This housing joins a walker's leg to a motor-driven rear wheel. It stands still and holds motor and gears. Origin: the wheel's axis in the leg's mid-plane; x up the leg, z outboard.

- Leg: flat oval tube 48 × 30, wall 2, from x = 55; 5.5 mm screw holes above and below at x = 67.
- Stator: 50 across, z −10 to 4. Magnet rotor: bearing 16 × 5 at z 8.5, slid in blind.
- Three planet pins, 5 mm, on radius 21. Ring gear, 77.5 across, turns from z 17.
- The wheel's carrier bolts on at z 25.5; a motor cover closes z −29.
- Brake wire, 1.5 mm, comes down the leg at z 23 and pulls with 250 N; its nipple, 6 across and 5 long, bears at x 50.5, facing up the leg. The brake's return spring, 6.5 across, bears at x 55 round the wire.
- A 6 mm motor lead leaves toward the leg's underside.
- A foot step behind, within radius 75.
- Wheel load 350 N at z 50. Rain.
- 4,000 a year, left and right alike.

One piece must align motor, gears and wheel, and carry 350 N at 50 mm outboard, a 17.5 N m moment, into the leg. Die-cast A380 gives drum, step and spigot together, and leads off the motor's heat.

The drum is 86 mm across. A bulkhead 3.5 mm thick parts motor from gears. It carries the three pins, and three posts that rise between the planets to the carrier.

The spigot is 50 mm long and 0.3 mm smaller than the tube's inside, with an M5 thread above and below. A slotted lug anchors the brake wire, and the step ends at 70 mm, inside the tyre's radius.

Casting can't hold the motor's fits, so stator seat, bearing seat and cover pilot are bored from one side. The bearing slides into 16.02 mm. A 30° lead-in, 1.2 mm deep, catches the rotor when its magnets pull it aside.

The shape is symmetrical about the leg. Two lead holes, 38° either side, let one casting serve both wheels; a plug shuts the spare one.

CAD program (FreeCAD, mm):

```python
"""Drive housing. Gears outboard of the bulkhead, motor inboard; a spigot for the leg, a kerb step, and the brake wire's anchor."""

import math
import FreeCAD as App
import Part
from FreeCAD import Vector

SIDES = (-1, 1)  # signs of mirrored features: above and below, or inboard and outboard
WALL = 2
LEG_H, LEG_W = 48, 30
LEG_START = 55
MOUNT_SCREW_AT = 67
WIRE_OUT = 23
DRUM_D = 86
DRUM_IN = -29
DRUM_OUT = 30
COVER_LUG_R, COVER_LUGS, COVER_PILOT_D = 46, (60, 180, 300), 81.4
STEP_OUTLINE, STEP_HALF = ((-28, 30), (-70, 6, 4), (-70, -6, 4), (-28, -30)), 20
SPIGOT_TO, SPIGOT_PLAY, NECK_RIB_AT, NECK_RIB = 105, 0.3, 8, 4
LEAD_ANGLE = 38
LEAD_Z = -18
LEAD_HOLE_D = 12
BULKHEAD = (11, 14.5)
MOTOR_D = 50
MOTOR_STACK = 14
MOTOR_SEAT = 4
ROTOR_BEARINGS_AT = (-24, 8.5)
MODULE = 1
SUN_Z = 15
PLANET_Z = 27
PLANET_PIN_D = 5
PLANET_SEAT = 16.7
POST_R = 25
CARRIER_FROM = 25.5


def sin(a):
    return math.sin(math.radians(a))


def cos(a):
    return math.cos(math.radians(a))


def tan(a):
    return math.tan(math.radians(a))


def polar(r, a):
    return r * cos(a), r * sin(a)


PLANET_R = MODULE * (SUN_Z + PLANET_Z) / 2


def corners(points, grow=0.0):
    """Corners (x, y, radius) of an outline that runs anticlockwise, moved out by grow."""
    moved = []
    for before, here, after in zip([points[-1], *points[:-1]], points, [*points[1:], points[0]]):
        at = Vector(*here[:2])
        into, out = (at - Vector(*before[:2])).normalize(), (Vector(*after[:2]) - at).normalize()
        at = at + Vector(into.y + out.y, -into.x - out.x, 0) * (grow / (1 + into.dot(out)))
        radius = max(here[2] + grow * math.copysign(1, into.cross(out).z), 0.2) if len(here) > 2 and here[2] else 0
        moved.append((at.x, at.y, radius))
    return moved


def shape(points, grow=0.0):
    """A face inside those corners, each rounded by its radius."""
    points, runs = corners(points, grow), []
    for before, (x, y, radius), after in zip([points[-1], *points[:-1]], points, [*points[1:], points[0]]):
        at = Vector(x, y, 0)
        if not radius:
            runs.append((at, None, at))
            continue
        back, on = (Vector(*before[:2]) - at).normalize(), (Vector(*after[:2]) - at).normalize()
        half = math.degrees(back.getAngle(on)) / 2
        middle = at + (back + on).normalize() * (radius / sin(half) - radius)
        runs.append((at + back * (radius / tan(half)), middle, at + on * (radius / tan(half))))
    edges = []
    for (start, middle, end), following in zip(runs, runs[1:] + runs[:1]):
        if middle is not None:
            edges.append(Part.Arc(start, middle, end).toShape())
        if (following[0] - end).Length > 1e-6:
            edges.append(Part.LineSegment(end, following[0]).toShape())
    return Part.Face(Part.Wire(edges))


def oblong(length, width, radius=0, x=0, y=0):
    return [(x + i * length / 2, y + j * width / 2, radius) for i, j in ((-1, -1), (1, -1), (1, 1), (-1, 1))]


def block(points, *levels):
    """The solid through an outline at each level (z, grow)."""
    return Part.makeLoft([shape(points, grow).translated(Vector(0, 0, z)).OuterWire for z, grow in levels], True, True)


def drafted(points, parting, *ends, draft=1.0):
    """An outline on the parting, drawn in by the draft toward one end or both."""
    return block(points, *sorted([(parting, 0), *((z, -abs(z - parting) * tan(draft)) for z in ends)]))


def revolved(points):
    """Half a section, (r, z) or (r, z, radius), revolved about z from the step's side."""
    half = shape(points).rotated(Vector(0, 0, 0), Vector(0, 1, 1), 180)
    return half.revolve(Vector(0, 0, 0), Vector(0, 0, 1), 360)


def peg(start, direction, d, length, end_d=None):
    start, direction = Vector(*start), Vector(*direction)
    if end_d:
        return Part.makeCone(d / 2, end_d / 2, length, start, direction)
    return Part.makeCylinder(d / 2, length, start, direction)


def boss(x, y, z0, z1, d, draft=1.0):
    """A round boss or core pin, d across at z0 and drafted toward z1."""
    pin = peg((x, y, z0), (0, 0, z1 - z0), d, abs(z1 - z0), d - 2 * abs(z1 - z0) * tan(draft) if draft else None)
    return pin.rotated(Vector(x, y, z0), Vector(0, 0, 1), math.degrees(math.atan2(y, x)))  # the seam of an inboard lug lies inside the drum


def holes(rows):
    """Holes from rows (at, along, d, depth)."""
    return [peg(Vector(*at) - Vector(*along), along, d, depth + 1).rotated(Vector(*at), Vector(*along), 30) for at, along, d, depth, *_ in rows]


def oval(height, width):
    """An upright oval on the YZ plane, its height along y."""
    flat, r = (height - width) / 2, width / 2
    edges = []
    for s in SIDES:
        edges.append(Part.Arc(Vector(0, s * flat, -s * r), Vector(0, s * height / 2, 0), Vector(0, s * flat, s * r)).toShape())
        edges.append(Part.LineSegment(Vector(0, s * flat, s * r), Vector(0, -s * flat, s * r)).toShape())
    return Part.Face(Part.Wire(edges))


PLANETS_AT = [polar(PLANET_R, a) for a in (0, 120, 240)]
POSTS_AT = [polar(POST_R, a) for a in (60, 180, 300)]
LUGS_AT = [polar(COVER_LUG_R, a) for a in COVER_LUGS]
SPIGOT_H, SPIGOT_W = LEG_H - 2 * WALL - SPIGOT_PLAY, LEG_W - 2 * WALL - SPIGOT_PLAY
HOUSING_HOLES = [((MOUNT_SCREW_AT, s * SPIGOT_H / 2, 0), (0, -s, 0), 5, 10, "tap", 13) for s in SIDES]
HOUSING_HOLES += [((*at, CARRIER_FROM), (0, 0, -1), 4, 10, "tap", 12.5) for at in POSTS_AT]
HOUSING_HOLES += [((*polar(DRUM_D / 2, s * LEAD_ANGLE), LEAD_Z), (*polar(-1, s * LEAD_ANGLE), 0), LEAD_HOLE_D, 9) for s in SIDES]
STEP_POCKET = [(-37.4, 21.7, 2), (-67.5, 4.5, 2), (-67.5, -4.5, 2), (-37.4, -21.7, 2), (-50, 0, 28)]
LUG_THREAD, LUG_DRILL, PILOT_H = 10, 14, 3
ROTOR_SEAT_D, PIN_SEAT_D = 16.02, PLANET_PIN_D - 0.03  # the rotor's bearing, a 688, slides into its seat, and a spring washer in the motor cover keeps it against the shoulder; the second is a press fit for an ISO 2338 pin
SEAT_LEAD_IN, STATOR_LEAD_IN = 1.2, 0.8  # deep, at 30 degrees: the first centres a rotor that its magnets have pulled 0.6 aside


def tapped(rows):
    """Threads at their major diameter, with the core hole that runs on under them."""
    return holes(rows) + holes([(at, along, d - {4: 0.7, 5: 0.8}[d], rest[1]) for at, along, d, _, *rest in rows if len(rest) > 1])


def lead_in(d, mouth, depth):
    return peg((0, 0, mouth), (0, 0, 1), d + 2 * depth * tan(30), depth, d)


machined = True

outer, motor, (floor, deck) = DRUM_D / 2, MOTOR_D / 2, BULKHEAD
bearing = ROTOR_BEARINGS_AT[1]

piece = revolved([(0, DRUM_IN), (outer - 0.5, DRUM_IN), (outer, 0), (outer - 0.55, DRUM_OUT), (0, DRUM_OUT)])
piece = piece.fuse([boss(*at, 0, DRUM_IN, 11) for at in LUGS_AT])
piece = piece.cut([boss(*at, 0, -12.5, 4.8, 3) for at in LUGS_AT[::2]])
piece = piece.fuse(drafted(STEP_OUTLINE, 0, -STEP_HALF, STEP_HALF))
piece = piece.cut(drafted(STEP_POCKET, STEP_HALF, 2.5 - STEP_HALF, draft=1.2).cut(boss(*LUGS_AT[1], -13, -STEP_HALF, 11.2, -3)))
for end, height, width in ((LEG_START, LEG_H, LEG_W), (SPIGOT_TO, SPIGOT_H, SPIGOT_W)):
    neck = oval(height, width).extrude(Vector(end + 1, 0, 0))
    piece = piece.fuse(neck.common(drafted(oblong(2 * end, 2 * LEG_H), 0, -LEG_W, LEG_W)))
piece = piece.fuse(drafted(oblong(4.5, 15, 1, LEG_START - 2.25), 0, WIRE_OUT + 5))
piece = piece.cut(drafted(oblong(8, 2.8, 0, LEG_START - 2), WIRE_OUT + 6, WIRE_OUT - 1, draft=3))  # the wire hooks in here

in_collar = [(LEG_START - 4.6, -19.5, 2), (LEG_START - 4.6, 19.5, 2), (outer - 3.8, 19.5, 2), (outer + 1.8, 0, 30), (outer - 3.8, -19.5, 2)]
in_spigot = oblong(SPIGOT_TO - LEG_START - 4, 37, 2, (SPIGOT_TO + LEG_START - 1) / 2)
ribs = [drafted(oblong(2 * SPIGOT_TO, NECK_RIB, 0, 0, s * NECK_RIB_AT), 0, -LEG_W, LEG_W, draft=2) for s in SIDES]  # they stiffen the neck sideways, and bear on the leg's flats
piece = piece.cut([drafted(pocket, s * 16, s * 1.4, draft=2).cut(ribs) for pocket in (in_collar, in_spigot) for s in SIDES])
piece = piece.fuse([peg((MOUNT_SCREW_AT, s * 19, 0), (0, -s, 0), 8.4, 12) for s in SIDES])

piece = piece.cut(revolved([
    (0, DRUM_IN),
    (outer - 1.9, DRUM_IN),
    (outer - 2.6, DRUM_IN + 0.7),
    (outer - 3.7, floor, 1.5),
    (motor + 4, floor, 1.5),
    (motor + 3.1, MOTOR_SEAT - MOTOR_STACK),
    (motor - 0.2, MOTOR_SEAT - MOTOR_STACK),
    (motor - 0.8, MOTOR_SEAT - 0.4),
    (motor - 1.1, MOTOR_SEAT - 0.4),
    (motor - 1.5, floor, 1),
    (11.2, floor, 1),
    (11, bearing - SEAT_LEAD_IN),
    (7.6, bearing - SEAT_LEAD_IN),
    (7.3, bearing + 4.6),
    (6.5, bearing + 4.6),
    (6.4, deck),
    (0, deck),
]))
piece = piece.cut(revolved([(0, deck), (outer - 3.4, deck, 1.5), (outer - 2.7, DRUM_OUT), (0, DRUM_OUT)]))
piece = piece.fuse([boss(*at, deck, PLANET_SEAT, 9, 3) for at in PLANETS_AT] + [boss(*at, deck, CARRIER_FROM, 10, 2) for at in POSTS_AT])

if machined:
    piece = piece.cut([
        boss(0, 0, MOTOR_SEAT, MOTOR_SEAT - MOTOR_STACK, MOTOR_D + 0.05, 0),
        boss(0, 0, bearing, bearing + 5, ROTOR_SEAT_D, 0),
        boss(0, 0, DRUM_IN, DRUM_IN + PILOT_H, COVER_PILOT_D, 0),
    ])
    piece = piece.cut([lead_in(ROTOR_SEAT_D, bearing - SEAT_LEAD_IN, SEAT_LEAD_IN), lead_in(MOTOR_D + 0.05, MOTOR_SEAT - MOTOR_STACK, STATOR_LEAD_IN)])
    piece = piece.cut([boss(*at, floor - 1, PLANET_SEAT, PIN_SEAT_D, 0) for at in PLANETS_AT])
    piece = piece.cut(tapped(HOUSING_HOLES + [((*at, DRUM_IN), (0, 0, 1), 4, LUG_THREAD, "tap", LUG_DRILL) for at in LUGS_AT]))
else:
    piece = piece.cut([boss(*at, z, z + deep, 3.2, 2) for places, z, deep in ((LUGS_AT, DRUM_IN, 9), (POSTS_AT, CARRIER_FROM, -9)) for at in places])

result = piece.removeSplitter()
Part.show(result)
```
